- Keeps water out of the motor controller's housing on a spraying drone, where three wires pass in from the arm.
- Datum: the seat's axis, y upward, sizes in mm.
- Seat: a round recess, 14 across and 4 deep, in aluminium. It ends at a shoulder round an 11 hole.
- Wires: two of 4 diameter at (±2.6, -1.2), one of 2.4 at (0, 2.8). They are threaded through before their connectors go on.
- Wet side: spray mist and wash water that get into the arm. The space ahead of the seat drains, so there is no standing pressure.
- Vibration all the time the machine flies.
- Pushed in by hand from the wet side.
- 1,600 a year.

The seal must close on three wires and on the bore at once, without screws. A plain rubber plug does this if it is cut larger than its seat. EPDM suits water and water-based sprays, but mineral oil and petroleum solvents swell and soften it. For a machine that sprays oil-based products, the plug is cut from FKM sheet instead.

The plug is 14.8 mm across for a 14 mm seat. Its area must shrink by about a tenth, and since rubber hardly compresses, it closes round the wires. The holes are cut at the wires' own diameters. They have no slits, because the wires come without connectors and a slit would be a leak path.

It is 4 mm thick, as deep as the recess, and the shoulder stops it from being pushed through. With the wires in place, 142 mm² of rubber is pressed into 124 mm², so the plug grows to about 4.6 mm on average and bulges at its open ends, where there is room. The narrowest rubber, between the two thick wires, is 1.2 mm.

With straight sides and three round holes, it is cut from sheet by water jet. At 1,600 a year that is quick and needs no mould. A steel-rule die won't do: the walls of its punches don't fit into the 1.2 mm between the thick wires' holes, and rubber 4 mm thick bulges under the blades and comes out with hollow edges, which seal badly.

The part in build123d (millimetres):

```python
"""Wire seal. y is upward in the arm. Its seat squeezes it onto the wires, which are threaded through before they get their connectors."""

from build123d import *

UP = (Align.CENTER, Align.CENTER, Align.MIN)
POWER_WIRE = 4
THIN_WIRE = 2.4
WIRE_SEAL, SEAL_PRESS, SEAL_POWER, SEAL_SIGNAL = (14, 4), 0.8, (2.6, -1.2), 2.8  # a rubber plug, pressed against a shoulder, shuts the wire way round its three wires
SEAL_HOLES = [(POWER_WIRE, (side * SEAL_POWER[0], SEAL_POWER[1])) for side in (-1, 1)] + [(THIN_WIRE, (0, SEAL_SIGNAL))]

with BuildPart() as seal:
    Cylinder((WIRE_SEAL[0] + SEAL_PRESS) / 2, WIRE_SEAL[1], align=UP)
    for d, place in SEAL_HOLES:
        with Locations(place):
            Hole(d / 2)

result = seal.part
```
